Five armbands a year read muscle signals on a sweating forearm; this is the housing of their middle segment. Take x along the arm, z = 0 at the band's back and z = 14 mm at the skin. Curved segments hinge on axes at y = ±18, z = 10, and swing 60° toward the skin. Their ears fill x = 24.6 to 27.5 on both sides; a friction ring takes 1.1 mm inside each ear, and a 2.2 × 9.5 mm screw enters 5.5 mm beyond it. The screw clamps a steel bush, 3 mm across with a 2.3 mm bore, against the housing's lug, and the ear turns on that bush. Four 13 mm electrodes on M3 studs stand at x = ±18, y = ±7.3, each clamped through 3 mm of housing by a nut on a wave washer. The nuts at y = 7.3 also hold an amplifier board, 46 × 12 × 1 mm with round ends, and those at y = -7.3 a solder tag each. A 50 × 22 × 1 mm board lies at z = 5.6, with screws through it at x = ±22. A lid closes the back up to z = 1.6. Wires cross the hinge at y = 18 at x = -9.5 and the other at x = 9.5, each in a way 11 mm wide, from z = 5.5 to 10.

The housing is a shallow tray, open at the back: 55 × 36 mm, with a 1.6 mm skin wall and 2 mm sides. The end walls are 4 mm thick, because they carry the hinges.

Each hinge lug is 6 mm wide with 3 mm radius, and is piloted from its outer end for the screw. The pilot's chamfer is only 0.2 mm here, which leaves the bush a rim of 2.9 mm², and ABS of 40 MPa bears 116 N on that. A chamfer of 0.4 mm, as in the lid's posts, would leave 2.2 mm² and 86 N. Even so, the screw must be turned only until it seats. The end faces are square toward the back and bevelled by 30° toward the skin. With a matching bevel on the next segment they meet at 60°, so solid faces stop the swing and not the screws.

Under each electrode a 6 mm boss thickens the wall to 3 mm. That stiffens it, but doesn't spread the nut's pull: 0.5 N m on an M3 nut gives some 830 N, or 41 MPa on the boss's 20 mm², and there ABS yields. So the nuts get 0.1 N m, a fifth of that, and the wave washers follow as the ABS creeps. Two posts hang from the skin wall to the board's upper face, tied to the side walls by webs. The lid's screws go through the board into them. The posts are 5 mm across, which clears the amplifier board's round ends by 0.35 mm. At 5.5 mm they would clear them by only 0.1 mm, less than a filament print holds.

I chose filament-printed ABS, as five a year pay for no mould. It prints lying on its skin face, which comes out flat for the electrodes. The four lugs begin in the air 1 mm above the bed, so they need support, as do the roofs of the notches for the ears.

CAD program (CadQuery, mm):

```python
"""Band middle."""

import math
import cadquery as cq

LEAD_IN = 0.4  # chamfer at the mouth of a bore
LUG_LEAD_IN = 0.2  # the same at a hinge lug, whose rim carries the screw's bush
SMALL_SCREW = 2.2  # pan-head screw for plastics
LONG = 9.5
PILOT = {SMALL_SCREW: 1.7}
TIP_ROOM = 1  # below a screw's tip
RIM_GAP = 0.4
BAND_WIDTH, BAND_THICK, BAND_WALL, BAND_SIDE = 55, 14, 1.6, 2  # thickness and walls
BAND_HINGE_Y = 18
BAND_HINGE_DROP = 4
BAND_RANGE = 60
BAND_EAR, BAND_LUG, BAND_HINGE_R = 2.9, 6, 3  # widths of the wing's ear and of the middle's lug
RING_GAP = 1.1
ELECTRODE_ROWS = 36
ELECTRODE_PITCH = 14.6
STUD_CLEAR = 3.2
AMP_DEPTH = 3
AMP_BOSS = 6
BAND_POST_X = 22
BAND_POST_D = 5  # clears the amplifier board's round ends by 0.35
BAND_LID_SEAT = 2
WIRE_PORT = (-9.5, 11, 4.5)  # x, width and height of the wires' way through a hinge
BAND_BOARD_SIZE = (50, 22, 1)
BAND_BOARD_Z = 5.6


def pilot(size, depth, lead=LEAD_IN):
    """Cutter for the pilot hole of a screw that goes so deep under z = 0."""
    r = PILOT[size] / 2
    return (
        cq.Workplane("XZ")
        .polyline([(0, 0), (r + lead, 0), (r, -lead), (r, -depth - TIP_ROOM), (0, -depth - TIP_ROOM)])
        .close()
        .revolve(360, (0, 0, 0), (0, 1, 0))
    )


HINGE_Z = BAND_THICK - BAND_HINGE_DROP
EAR_X = BAND_WIDTH / 2 - BAND_EAR  # inner face of a wing's ear
LUG_X = (EAR_X - RING_GAP - BAND_LUG, EAR_X - RING_GAP)
HINGES = [(-BAND_HINGE_Y, 0), (BAND_HINGE_Y, 0)]  # at y = -18 and at y = 18

board_top = BAND_BOARD_Z + BAND_BOARD_SIZE[2]
inner_top = BAND_THICK - BAND_WALL

# the square backs meet when the band is flat, the bevels when it is curled
top_y = BAND_HINGE_Y - BAND_HINGE_DROP * math.tan(math.radians(BAND_RANGE / 2))
housing = (
    cq.Workplane("YZ")
    .polyline([
        (-BAND_HINGE_Y, BAND_WALL),
        (BAND_HINGE_Y, BAND_WALL),
        (BAND_HINGE_Y, HINGE_Z),
        (top_y, BAND_THICK),
        (-top_y, BAND_THICK),
        (-BAND_HINGE_Y, HINGE_Z),
    ])
    .close()
    .extrude(BAND_WIDTH / 2, both=True)
    .faces(">Z").edges("|Y").chamfer(LEAD_IN)
)
pocket = (
    cq.Workplane("XY")
    .rect(BAND_WIDTH - 2 * BAND_SIDE, 2 * (BAND_HINGE_Y - BAND_HINGE_DROP))
    .extrude(inner_top)
    .edges("|Z").fillet(BAND_HINGE_R)
)
housing = housing.cut(pocket)

# wire ports through the hinged ends
port_x, port_width, port_height = WIRE_PORT
for end in (-1, 1):
    port = cq.Workplane("XY").box(port_width, 4 * BAND_HINGE_R, port_height)
    housing = housing.cut(port.translate((end * port_x, end * BAND_HINGE_Y, HINGE_Z - port_height / 2)))

# hinge lugs, room for the wings' ears, and screw holes
for side in (-1, 1):
    lugs = (
        cq.Workplane("YZ", origin=(side * LUG_X[0], 0, HINGE_Z))
        .pushPoints(HINGES)
        .circle(BAND_HINGE_R)
        .extrude(side * BAND_LUG)
    )
    ear_room = (
        cq.Workplane("YZ", origin=(side * LUG_X[1], 0, HINGE_Z))
        .pushPoints(HINGES)
        .circle(BAND_HINGE_R + RIM_GAP)
        .extrude(side * BAND_WIDTH)
    )
    housing = housing.union(lugs).cut(ear_room)
    screw = pilot(SMALL_SCREW, LONG - BAND_EAR - RING_GAP, LUG_LEAD_IN).rotate((0, 0, 0), (0, 1, 0), side * 90)
    for y, _ in HINGES:
        housing = housing.cut(screw.translate((side * LUG_X[1], y, HINGE_Z)))

# electrode bosses and their stud holes
stations = cq.Workplane("XY", origin=(0, 0, BAND_THICK)).rarray(ELECTRODE_ROWS, ELECTRODE_PITCH, 2, 2)
housing = housing.union(stations.circle(AMP_BOSS / 2).extrude(-AMP_DEPTH))
housing = housing.cut(stations.circle(STUD_CLEAR / 2).extrude(-AMP_DEPTH))

# screw posts, each joined to its side wall
web = BAND_WIDTH / 2 - BAND_SIDE - BAND_POST_X
for side in (-1, 1):
    x = side * BAND_POST_X
    post = (
        cq.Workplane("XY", origin=(x, 0, board_top))
        .circle(BAND_POST_D / 2)
        .extrude(inner_top - board_top)
    )
    rib = (
        cq.Workplane("XY", origin=(x + side * web / 2, 0, board_top))
        .rect(web, BAND_POST_D)
        .extrude(inner_top - board_top)
    )
    screw = pilot(SMALL_SCREW, LONG + BAND_LID_SEAT - board_top).rotate((0, 0, 0), (1, 0, 0), 180)
    housing = housing.union(post.union(rib)).cut(screw.translate((x, 0, board_top)))

result = housing
```
